The moving jaw of a circuit-board clamp presses a 1.6 mm board against a fixed bar. Take the table's top as z = 0, x from the clamp's middle, and y rearward from the jaw's front face. The board's top must be at z = 30, and nothing may stand above it. Supports 8 mm high stay on the table and pass beneath the jaw. It slides along y on four 8 mm rods at x = ±119 and ±168, z = 20, through ball bushes 15 mm in diameter and 24 long. A crossbar 14 mm ahead pushes it with two springs, 10 to 21 N together. Their guide pins screw in with M4 threads at x = ±143.5, z = 20. Boards are up to 400 mm long. 300 jaws are needed a year.

Boards 400 mm long want support along the whole edge, so the jaw is a bar 450 mm long, milled from 6061. It is 18 mm deep and fills z = 10 to 30. That clears the 8 mm supports by 2 mm and ends level with the board.

The board rests on a ledge 3 mm wide, cut 1.6 mm down along the rear edge. The ledge is open at both ends, so longer boards may overhang.

The bushes sit in 15.03 mm seats, 12 mm deep from the front, with 2.5 mm of metal above and below. The seats stop 3 mm short of the ledge, and only a 9 mm hole for the rod goes on beneath it. All four are reamed in one set-up so that the jaw doesn't bind. The 0.03 mm of play lets the bushes line up on the rods while retaining compound sets. Two M4 threads, 10 mm deep, take the pins.

The model, in build123d:

```python
"""Jaw."""

import math
from build123d import *

UP = (0, 0, 1)
FRONT = (0, -1, 0)
BACK = (0, 1, 0)
RIGHT = (1, 0, 0)
SIDES = (-1, 1)
CUT = Mode.SUBTRACT
PITCH = {2: 0.4, 2.5: 0.45, 3: 0.5, 4: 0.7, 5: 0.8, 6: 1, 8: 1.25}
LEAD_IN = 0.5
PCB_T = 1.6
WORK_Z = 30  # the board's top
PLAY = 0.03
BAR_L = 450
BAR_W = 18
BAR_UNDER = 10
ROD_D = 8
ROD_Z = 20
ROD_X = (-168, -119, 119, 168)
LEDGE_W = 3
JAW_PIN_X = 143.5
BUSH = (15, 24)
BUSH_SEAT = 12
GALLERY_D = 6.8


def facing(point, way, across=None):
    """A place at point whose z axis looks along way."""
    return Location(Plane(origin=point, z_dir=way, x_dir=across or (UP if way[0] else RIGHT)))


def about(middle, size):
    return (middle - size / 2, middle + size / 2)


PLANES = {"x": (Plane.YZ, RIGHT), "y": (Plane.XZ, BACK), "z": (Plane.XY, UP)}


def outline(points):
    """A sketch through corners (u, v), or (u, v, radius) where they are rounded."""
    corners, turns = [Vector(p[0], p[1]) for p in points], []
    for k, (corner, point) in enumerate(zip(corners, points)):
        back, ahead = (corners[k - 1] - corner).normalized(), (corners[(k + 1) % len(points)] - corner).normalized()
        radius, half = point[2] if len(point) > 2 else 0, math.radians(back.get_angle(ahead)) / 2
        leg, crown = radius / math.tan(half), radius / math.sin(half) - radius
        turns.append((corner + back * leg, corner + (back + ahead).normalized() * crown if radius else None, corner + ahead * leg))
    with BuildSketch(mode=Mode.PRIVATE) as sketch:
        with BuildLine():
            for (start, crown, end), following in zip(turns, turns[1:] + turns[:1]):
                if crown is not None:
                    ThreePointArc(start, crown, end)
                if (following[0] - end).length > 1e-6:
                    Line(end, following[0])
        make_face()
    return sketch.sketch


def pattern(places, shape, *sizes, **options):
    """A sketch of one shape at each of the places."""
    with BuildSketch(mode=Mode.PRIVATE) as sketch:
        with Locations(*places):
            shape(*sizes, **options)
    return sketch.sketch


def pad(axis, sketch, span, mode=Mode.ADD):
    """Extrudes a sketch over span along "x" (drawn in y, z), "y" (x, z), "z" (x, y) or the normal of a plane."""
    plane, way = PLANES[axis] if isinstance(axis, str) else (axis, axis.z_dir)
    extrude(Pos(Vector(way) * min(span)) * (plane * sketch), amount=abs(span[1] - span[0]), dir=way, mode=mode)


def block(xs, ys, zs, r=0, axis="z", mode=Mode.ADD):
    """Extrudes a rectangle along axis, with corners of radius r."""
    (us, vs), span = {"x": ((ys, zs), xs), "y": ((xs, zs), ys), "z": ((xs, ys), zs)}[axis]
    pad(axis, outline([(us[i], vs[j], r) for i, j in ((0, 0), (1, 0), (1, 1), (0, 1))]), span, mode)


def rounds(axis, centres, d, span, mode=Mode.ADD):
    pad(axis, pattern(centres, Circle, d / 2), span, mode)


def turned(profile, places=(Location(),), mode=Mode.ADD):
    """Revolves a half section (radius, z) about z, at each of the places."""
    with BuildPart(mode=Mode.PRIVATE) as tool:
        revolve(Plane.XZ * outline(profile), Axis.Z)
    add([place * tool.part.solid() for place in places], mode=mode)


def seats(places, d, depth, through=False):
    """Fitting bores with a lead-in, each sunk from its place along -z."""
    floor = [(d / 2, LEAD_IN - depth), (d / 2 + LEAD_IN, -depth)] if through else [(d / 2, -depth)]
    turned([(0, 0), (d / 2 + LEAD_IN, 0), (d / 2, -LEAD_IN), *floor, (0, -depth)], places, CUT)


def tapped(places, d, depth):
    """Blind threads, each sunk from its place along -z, over two more pitches of core hole."""
    core = GALLERY_D / 2 if d == 8 else (d - PITCH[d]) / 2
    turned([(0, 0), (d / 2, 0), (d / 2, -depth), (core, -depth), (core, -depth - 2 * PITCH[d]), (0, -depth - 2 * PITCH[d])], places, CUT)


def rod_seats(d, depth, rods=ROD_X):
    seats([facing((x, 0, ROD_Z), FRONT) for x in rods], d, depth)


with BuildPart() as part:
    block(about(0, BAR_L), (0, BAR_W), (BAR_UNDER, WORK_Z))
    block(about(0, BAR_L), (BAR_W - LEDGE_W, BAR_W), (WORK_Z - PCB_T, WORK_Z), mode=CUT)
    rounds("y", [(x, ROD_Z) for x in ROD_X], ROD_D + 1, (0, BAR_W), CUT)
    rod_seats(BUSH[0] + PLAY, BUSH_SEAT)
    tapped([facing((i * JAW_PIN_X, 0, ROD_Z), FRONT) for i in SIDES], 4, 10)

result = part.part
```
